This shell houses a floor scrubber's drives and controls, 6 kg in all, and carries their heat away; 150 a year. Coordinates: x left, y rearward of the rear axle, z above the floor.

It stands on a plate at z 316.4, between hoses, whose clamps reach x -139 near the roof, and a tank at x 205, behind batteries that end at y -161 and their low steel stops, which end at y -154. A 4.8 mm frame with its rear face at y -62 takes the hatch. The roof lies at z 742 there and rises 3° forward. Two 9.5 mm feet, welded inside the sides, take four M6 screws from under the plate.

Units up to 44 mm deep mount from behind, each on two M4 screws at mid-height. Centre (x, z) and screw pitch: (95, 394) and (95, 506) 154; (95, 613) 144; (-82, 352) and (-11, 352) 58; (-52, 396), (-52, 461) and (-52, 613) 114; (-70, 700) and (-70, 658) 78; (105, 694) 130. A circuit board on 120 × 80 mm centres sits at (-52, 543). Battery cables enter at (80, 694) and (130, 694), a harness in a 40 mm grommet at (0, 694).

The units all mount from behind, so I make front and sides from one sheet, bent twice into a U that is open to the rear. That leaves no seam at the front corners, where the tank above may drip.

The sheet is 2.28 mm S235: stiff enough for 6 kg, weldable to frame, roof and feet, and powder-coated. It is 338 mm wide, from x -138 to 200, which clears the hose clamps by 1 mm and the tank by 5 mm. The front face at y -153 stays 8 mm behind the batteries and 1 mm behind their stops. The top edge is cut to the roof's 3°.

All units sit on the front wall, so their heat spreads into its whole area. Steel conducts worse than aluminium, so the temperature is to be tested. Clinch nuts in 22 holes of 5.4 mm give the thin sheet real M4 threads, and four 4.2 mm holes take the board's standoffs. The cables enter near the top, through two 22 mm holes and one of 40 mm.

CAD program (build123d, mm):

```python
"""Electronics box."""

import math
from build123d import *

T6 = 6.35
T5 = 4.76
T2 = 2.28
CLINCH = {4: (5.4, 7.9, 2), 5: (6.4, 8.7, 2), 6: (8.8, 11, 4)}
SIDES = (1, -1)  # left, right
FAR = 2000  # past the whole machine
CHASSIS_Z = 310
CHASSIS_TOP = CHASSIS_Z + T6
BOX_X = (-138, 200)
BOX_Y = -153
BOX_REAR = -62
BOX_TOP = 742
ROOF = Plane((0, BOX_REAR, BOX_TOP)).rotated((-3, 0, 0))  # falls rearward, so that drips from the tank above run off over the hatch
TOP_ROW = 694
MODULES = {  # x, z, width, height, depth, sockets
    "Traction drive": (95, 394, 140, 110, 44, 10), "Cleaning drive": (95, 506, 140, 110, 44, 12), "Computer": (95, 613, 130, 100, 44, 6),
    "Precharge": (-82, 352, 44, 24, 26, 2), "Steering fuse": (-11, 352, 44, 24, 26, 2), "Steering drive": (-52, 396, 100, 60, 35, 5), "Safety controller": (-52, 461, 100, 66, 44, 15),
    "Main fuse": (-52, 613, 100, 47, 30, 7), "Contactor-1": (-70, 700, 64, 40, 44, 3), "Contactor-2": (-70, 658, 64, 40, 44, 3), "Isolator": (105, TOP_ROW, 116, 44, 44, 2)}
BATTERY_PORTS = [(130, TOP_ROW), (80, TOP_ROW)]
LOOM_PORT = (0, TOP_ROW)
PORT_HOLE = 40
BOARD_XZ = (-52, 543)
BOARD_HOLES = [(x, y) for x in (-60, 60) for y in (-40, 40)]


def line_through(corners, grow=0, closed=True):
    """A wire through corners (u, v) or (u, v, radius), with all its sides moved outward by grow."""
    points = [Vector(c[0], c[1]) for c in corners]
    sense = math.copysign(1, sum(a.cross(b).Z for a, b in zip(points, points[1:] + points[:1])))
    bends = []
    for k, (point, corner) in enumerate(zip(points, corners)):
        come, go = (point - points[k - 1]).normalized(), (points[(k + 1) % len(points)] - point).normalized()
        turn = math.atan2(come.cross(go).Z, come.dot(go))
        point += Vector(come.Y + go.Y, -come.X - go.X) * (sense * grow / (1 + come.dot(go)))
        radius = corner[2] + grow * math.copysign(1, turn * sense) if len(corner) > 2 and corner[2] else 0
        back = radius * abs(math.tan(turn / 2))
        bends.append((point - come * back, point + (go - come).normalized() * radius * (1 / math.cos(turn / 2) - 1), point + go * back))
    edges = []
    for (start, middle, end), after in zip(bends, bends[1:] + bends[:closed]):
        if (end - start).length > 1e-6:
            edges.append(Edge.make_three_point_arc(start, middle, end))
        if (after[0] - end).length > 1e-6:
            edges.append(Edge.make_line(end, after[0]))
    return Wire(edges)


def outline(corners, plane=Plane.XY, grow=0):
    """The face inside those corners, on a plane."""
    return plane * Face(line_through(corners, grow))


def folded(path, thickness, radius=None):
    """The section of a sheet bent along path (u, v), its metal lying to the left of the way."""
    points, radius = [Vector(*p) for p in path], radius or thickness
    ways = [(b - a).normalized() for a, b in zip(points, points[1:])]
    near, far = [], []
    for point, come, go in zip(points, ways[:1] + ways, ways + ways[-1:]):
        turn, across = come.cross(go).Z, Vector(-come.Y - go.Y, come.X + go.X) * (thickness / (1 + come.dot(go)))
        near.append((point.X, point.Y, radius + thickness * (turn > 0) if abs(turn) > 1e-9 else 0))
        far.append(((point + across).X, (point + across).Y, radius + thickness * (turn < 0) if abs(turn) > 1e-9 else 0))
    return near + far[::-1]


def holes(points, diameter, plane=Plane.XY, start=-FAR, end=FAR):
    """Cuts round holes, square to the plane, in the part in hand."""
    add([Solid.make_cylinder(diameter / 2, end - start, Plane(plane.from_local_coords((*p, start)), x_dir=plane.x_dir, z_dir=plane.z_dir)) for p in points], mode=Mode.SUBTRACT)


MODULE_SCREWS = [(x + s * (w / 2 + 7), z) for x, z, w, *_ in MODULES.values() for s in SIDES]

(right, left), rear = BOX_X, BOX_REAR - T5
with BuildPart() as box:
    with BuildSketch(Plane.XY.offset(CHASSIS_TOP)):
        add(outline(folded([(right, rear), (right, BOX_Y), (left, BOX_Y), (left, rear)], T2)))
    extrude(amount=BOX_TOP)
    split(bisect_by=ROOF, keep=Keep.BOTTOM)
    holes(MODULE_SCREWS, CLINCH[4][0], Plane.XZ)
    holes([(BOARD_XZ[0] + u, BOARD_XZ[1] + v) for u, v in BOARD_HOLES], 4.2, Plane.XZ)  # clinch standoffs
    holes(BATTERY_PORTS, 22, Plane.XZ)  # for the isolator's studs
    holes([LOOM_PORT], PORT_HOLE, Plane.XZ)

result = box.part
```
